Close the sealed motor box of a pool robot, and carry the pump motor and the circuit board. Outside pressure is 40 kPa at 4 m.

Datum: the box's centre on its sealing face; x runs to the tail. The opening is 89 x 201 mm, with a 3 mm gasket cord round it, in a groove 2.3 mm deep in the box; the cord's middle line is 98 x 210 mm. Screws, 3.5 mm: (±55.5, 0 and ±52), (-10, ±111.5), (±50.7, ±106.7). The pump motor hangs at (6.5, 0), four M4 sealing screws, with O-rings under their heads, on a 38 mm circle; its 8 mm shaft passes up through a 698 bearing and an 8 x 19 x 7 seal. The pump's duct stands 26 mm up on three 2.9 mm screws, 39 mm from the shaft's axis at 60, 180 and 300°. The board hangs 12 mm below, its holes 72 x 58 apart about (0, 63.5). Three M12 sockets: (-29, 0 and 29; -72). M6 test valve: (-29, -39). A 4 mm cable crosses near the rear edge and must stay clear of the pump. 30,000 a year.

At 4 m the water pushes the lid onto its gasket with about 0.04 x 98 x 210 = 820 N. Sealing gains from that, but the plate would sag and bend the board, which hangs from it. I use 3.5 mm of PC-ABS with ribs 7 mm high on top: a ring above the gasket and six cross ribs.

The sealing face stays flat and lies in one half of the mould, so no parting line crosses the gasket. A rim 3 mm deep drops into the opening with 0.2 mm of play and centres the lid.

Most of the supports are moulded on: four posts for the board, three for the duct, and a thick boss round the pump shaft. That boss is bored to 18.96 mm after moulding, so that bearing and seal press in. The valve's boss passes through the plate, which gives its M6 thread 12 mm of length, and is drilled and tapped. Three forks on the ribs grip the 4 mm cable, so it needs no clips.

The part in CadQuery (millimetres):

```python
"""Housing lid. The brief's datum lies at (-22, 0, 150) here; z points up, out of the box."""

from math import cos, radians, sin, tan
import cadquery as cq

DRAFT = 0.7
SIDES = (-1, 1)
SMALL_PILOT = 2.3
SMALL_BOSS = 6.2
LARGE_CLEAR = 4.0
PUMP_X = -15.5
BOX_X0 = -70
BOX_X1 = 26
BOX_Y = 104
BOX_Z1 = 150
BOX_WALL = 3.5
BOX_CORNER = 9
BOX_FLANGE = 11.5
LID_SCREW_OUT = 7.5
PUMP_PCD = 38
SEAL_D = 19
SEAL_W = 7
BEARING_W = 6
BOARD_X, BOARD_Y, BOARD_L, BOARD_W, BOARD_Z = -22, 63.5, 80, 66, 138
BOARD_HOLES = [(i * (BOARD_L / 2 - 4), j * (BOARD_W / 2 - 4)) for i in SIDES for j in SIDES]
LEAD_D = 4
LID_SOCKETS, TEST_VALVE = [(x, -72) for x in (-51, -22, 7)], (-51, -39)
DUCT_Z = 176
DUCT_LEG_R = 39


def slope(angle):
    return tan(radians(angle))


def polar(r, angle, centre=(0, 0)):
    return centre[0] + r * cos(radians(angle)), centre[1] + r * sin(radians(angle))


def box_plan(grow=0):
    """The box's rounded outline about its own centre, grown outward by grow."""
    return (
        cq.Sketch()
        .rect(BOX_X1 - BOX_X0 + 2 * grow, 2 * (BOX_Y + grow))
        .vertices()
        .fillet(BOX_CORNER + grow)
    )


def boss(points, d, z0, z1, draft=DRAFT):
    """Round posts, d across at z0, that narrow toward z1."""
    height = abs(z1 - z0)
    post = cq.Solid.makeCone(
        d / 2,
        d / 2 - height * slope(draft),
        height,
        cq.Vector(0, 0, z0),
        cq.Vector(0, 0, 1 if z1 > z0 else -1),
    )
    return cq.Workplane("XY").pushPoints(points).eachpoint(lambda loc: post.moved(loc))


def bore(points, d, z0, z1):
    return (
        cq.Workplane("XY", origin=(0, 0, min(z0, z1)))
        .pushPoints(points)
        .circle(d / 2)
        .extrude(abs(z1 - z0))
    )


def pilot(points, d, z0, z1):
    """The cored holes for thread-forming screws, open at z0."""
    return boss(points, d + 0.1, z0, z1)


BOX_X = (BOX_X0 + BOX_X1) / 2
BOX_LID_TOP = BOX_Z1 + BOX_WALL
LID_SCREWS = [
    *((x, y) for x in (BOX_X0 - LID_SCREW_OUT, BOX_X1 + LID_SCREW_OUT) for y in (-52, 0, 52)),
    *((-32, s * (BOX_Y + LID_SCREW_OUT)) for s in SIDES),
    *(
        polar(BOX_CORNER + LID_SCREW_OUT, s * turn, (x, s * (BOX_Y - BOX_CORNER)))
        for x, turn in ((BOX_X0 + BOX_CORNER, 135), (BOX_X1 - BOX_CORNER, 45))
        for s in SIDES
    ),
]
PILOT_D = 14
BEARING_AT = 6  # from a motor's face
SEAT_D, SEAT_TOP = SEAL_D - 0.04, BEARING_AT + BEARING_W + SEAL_W + 0.5  # bored
PUMP_SCREWS = [polar(PUMP_PCD / 2, 45 + 90 * k, (PUMP_X, 0)) for k in range(4)]
DUCT_LEGS = [polar(DUCT_LEG_R, turn, (PUMP_X, 0)) for turn in (60, 180, 300)]


def shaft_seat():
    """Round a motor's shaft, from the motor's face outward: pilot, bearing and lip seal."""
    top, r = SEAT_TOP, SEAT_D / 2
    return (
        cq.Workplane("XZ", origin=(PUMP_X, 0, BOX_Z1))
        .polyline([
            (0, -1),
            (PILOT_D / 2 + 0.1, -1),
            (PILOT_D / 2 + 0.1, BEARING_AT - 2.5),
            (r - 1.3, BEARING_AT - 1.4),
            (r - 1.3, BEARING_AT),
            (r, BEARING_AT),
            (r, top - 0.5),
            (r + 0.5, top),
            (0, top),
        ])
        .close()
        .revolve(360, (0, 0, 0), (0, 1, 0))
    )


LID_RIB_H, VALVE_D, VALVE_L, FORK_X = 7, 6, 12, 22.6
VALVE_FOOT_Z = BOX_LID_TOP + LID_RIB_H - VALVE_L


def make_box_lid():
    inside = cq.Workplane("XY", origin=(BOX_X, 0, BOX_Z1))
    outside = cq.Workplane("XY", origin=(BOX_X, 0, BOX_LID_TOP))

    lid = inside.placeSketch(box_plan(BOX_FLANGE)).extrude(BOX_WALL, taper=DRAFT)

    below = inside.workplane(invert=True)
    lip = (
        below.placeSketch(box_plan(-BOX_WALL - 0.2)).extrude(3, taper=3)
        .cut(below.placeSketch(box_plan(-BOX_WALL - 2.2)).extrude(3, combine=False))
    )
    rim = (
        outside.placeSketch(box_plan(2.4)).extrude(LID_RIB_H, taper=DRAFT)
        .cut(outside.placeSketch(box_plan(0.2)).extrude(LID_RIB_H, taper=-DRAFT, combine=False))
    )
    ribs = (
        outside.pushPoints([(0, s * y) for y in (26, 53, 88) for s in SIDES])
        .rect(BOX_X1 - BOX_X0 + 2, 2.2)
        .extrude(LID_RIB_H, taper=DRAFT)
    )
    # the 4 mm cable is pressed into these forks
    forks = (
        cq.Workplane("XY", origin=(FORK_X, 0, BOX_LID_TOP + LID_RIB_H))
        .pushPoints([
            (side * (LEAD_D / 2 + 0.8), y)
            for y in (-26, 26, 53)
            for side in SIDES
        ])
        .rect(1.8, 2)
        .extrude(6, taper=0.52)
    )
    lid = lid.union(lip).union(rim).union(ribs).union(forks)

    lid = lid.union(boss([(PUMP_X, 0)], SEAL_D + 5.6, BOX_Z1 + 2.5, BOX_Z1 + SEAT_TOP))
    lid = lid.cut(shaft_seat())

    lid = lid.union(boss(DUCT_LEGS, SMALL_BOSS + 0.6, BOX_LID_TOP, DUCT_Z))
    lid = lid.cut(pilot(DUCT_LEGS, SMALL_PILOT, DUCT_Z, BOX_LID_TOP))
    lid = lid.cut(bore(PUMP_SCREWS, 4.2, BOX_Z1, BOX_LID_TOP))

    board_posts = [(BOARD_X + x, BOARD_Y + y) for x, y in BOARD_HOLES]
    lid = lid.union(boss(board_posts, SMALL_BOSS + 0.3, BOX_Z1, BOARD_Z))
    lid = lid.cut(pilot(board_posts, SMALL_PILOT, BOARD_Z, BOX_Z1))

    lid = lid.cut(bore(LID_SCREWS, LARGE_CLEAR, BOX_Z1, BOX_LID_TOP))
    lid = lid.cut(bore(LID_SOCKETS, 12.2, BOX_Z1, BOX_LID_TOP))

    lid = lid.union(boss([TEST_VALVE], 2 * VALVE_D + 0.2, BOX_LID_TOP, BOX_LID_TOP + LID_RIB_H))
    lid = lid.union(boss([TEST_VALVE], 2 * VALVE_D + 0.2, BOX_Z1, VALVE_FOOT_Z))
    return lid.cut(bore([TEST_VALVE], VALVE_D, BOX_LID_TOP + LID_RIB_H, VALVE_FOOT_Z))  # tapped M6


result = make_box_lid()
```
